A hydraulic gear pump needs a cover for the rear end of its body. Measure from the middle of the joint, x towards the suction side and y up.

- Body end to cover: lobes of radius 10.5 mm round the bolts, straight sides, and crowns of radius 48 mm reaching y = ±52 mm. The port pads may stay bare.
- Oil at 250 bar pushes the cover off with 52 kN (25 MPa on 2,074 mm²).
- A rubber ring, in a groove in the body, seals on the cover. So does the seal behind a floating bearing block.
- Four M10 bolts at x, y = ±31 mm pull up to 34 kN each. Their 20 mm washers sit 16 mm from the joint.
- Two 6 mm dowels, fixed in the body at x = 13, y = ±43.5 mm, project 8 mm. The cover must lift off them by hand.
- Mineral oil, -20 to 80 °C.
- At most 0.5 kg.
- 3,000 a year.

The cover must hold back 52 kN, give two seals a flat face and stay under 0.5 kg. In iron its 136 cm³ would weigh about 1 kg, so I use A356 aluminium. It is gravity die cast and heat treated to T6 before machining, because pressure die castings hold gas that blisters in that treatment.

The middle is a solid slab 19.5 thick. Taken as a beam over the 62 bolt pitch, its 83 wide section sees 52,000 x 62/8 / (83 x 19.5²/6) = 77 MPa, against a yield of about 190.

The sides have 2° of draft and start 0.3 outside the body's outline. At the washer seats the lobes are then still 10.24 in radius, so the washers bear right to their edge. Each seat is open to its corner, and its 1.5 fillet starts 0.5 clear of the washer.

The dowel holes are reamed to 6.05, to slide, and 9 deep, which leaves 1 beyond the pins.

The part in build123d (millimetres):

```python
"""Rear cover."""

import math
from build123d import *

BOLT_PITCH, LOBE_R = 62, 10.5
CROWN_TOP, CROWN_R, CREASE_R = 52, 48, 3
BOLTS = [(x * BOLT_PITCH / 2, y * BOLT_PITCH / 2) for x, y in ((1, 1), (-1, 1), (-1, -1), (1, -1))]
DRAFT, PROUD = 2, 0.3  # castings stand a little proud of the bodies at their parting line
BOLT_HOLE = 11
DOWELS = [(13, 43.5), (13, -43.5)]  # off centre, so that a body can't be fitted with its ports swapped
DOWEL_DRILL = 5.8
DOWEL_REAMED = 9
DOWEL_DRILLED = 10
DOWEL_SLIP = 6.05
DRILL_POINT = 140
COVER_T, SEAT_T, SEAT_R, COVER_FILLET = 19.5, 16, 12, 1
SEAT_FILLET = 1.5


def turned(points, rounds=(), radius=0):
    """A solid of revolution about z through (r, z) points; the corners in rounds get a radius."""
    with BuildPart() as part:
        with BuildSketch(Plane.XZ) as section:
            with BuildLine():
                Polyline(*points, close=True)
            make_face()
            if rounds:
                fillet([section.vertices().sort_by_distance(corner)[0] for corner in rounds], radius)
        revolve(axis=Axis.Z)
    return part.part


def point_length(d, angle=DRILL_POINT):
    return d / 2 / math.tan(math.radians(angle / 2))


def dowel_hole(d):
    """A reamed hole down from z = 0, with the drilled hole and its point below."""
    return turned([(0, 0), (d / 2, 0), (d / 2, -DOWEL_REAMED), (DOWEL_DRILL / 2, -DOWEL_REAMED),
                   (DOWEL_DRILL / 2, -DOWEL_DRILLED), (0, -DOWEL_DRILLED - point_length(DOWEL_DRILL))])


def outline(grow=0):
    """The section that all housings share: four bolt lobes, flat sides, a crown above and below."""
    with BuildSketch() as sketch:
        with Locations((0, CROWN_TOP - CROWN_R), (0, CROWN_R - CROWN_TOP)):
            Circle(CROWN_R + grow)
        Rectangle(BOLT_PITCH, 4 * CROWN_TOP, mode=Mode.INTERSECT)
        with GridLocations(BOLT_PITCH, 0, 2, 1):
            SlotCenterToCenter(BOLT_PITCH, 2 * (LOBE_R + grow), rotation=90)
        fillet([v for v in sketch.vertices() if abs(v.X) < BOLT_PITCH / 2], CREASE_R - grow)
    return sketch.sketch


def cover_casting(stock=0):
    with BuildPart() as casting:
        with BuildSketch(Plane.XY.offset(-stock)):
            add(outline(PROUD + stock * math.tan(math.radians(DRAFT))))
        extrude(amount=COVER_T + stock, taper=DRAFT)
        fillet(casting.edges().group_by(Axis.Z)[-1], COVER_FILLET)
    return casting.part


with BuildPart() as seats:  # one for each bolt, open to the corner
    with BuildSketch(Plane.XY.offset(SEAT_T)):
        with GridLocations(BOLT_PITCH + 2 * SEAT_R, BOLT_PITCH + 2 * SEAT_R, 2, 2):
            RectangleRounded(4 * SEAT_R, 4 * SEAT_R, SEAT_R)
    extrude(amount=COVER_T)
    fillet(seats.edges().group_by(Axis.Z)[0], SEAT_FILLET)
with BuildPart() as cover:
    add(cover_casting())
    add(seats.part, mode=Mode.SUBTRACT)
    with Locations(*BOLTS):
        Hole(BOLT_HOLE / 2)
    with Locations(Rot(180, 0, 0)), Locations(*DOWELS):
        add(dowel_hole(DOWEL_SLIP), mode=Mode.SUBTRACT)

result = cover.part
```
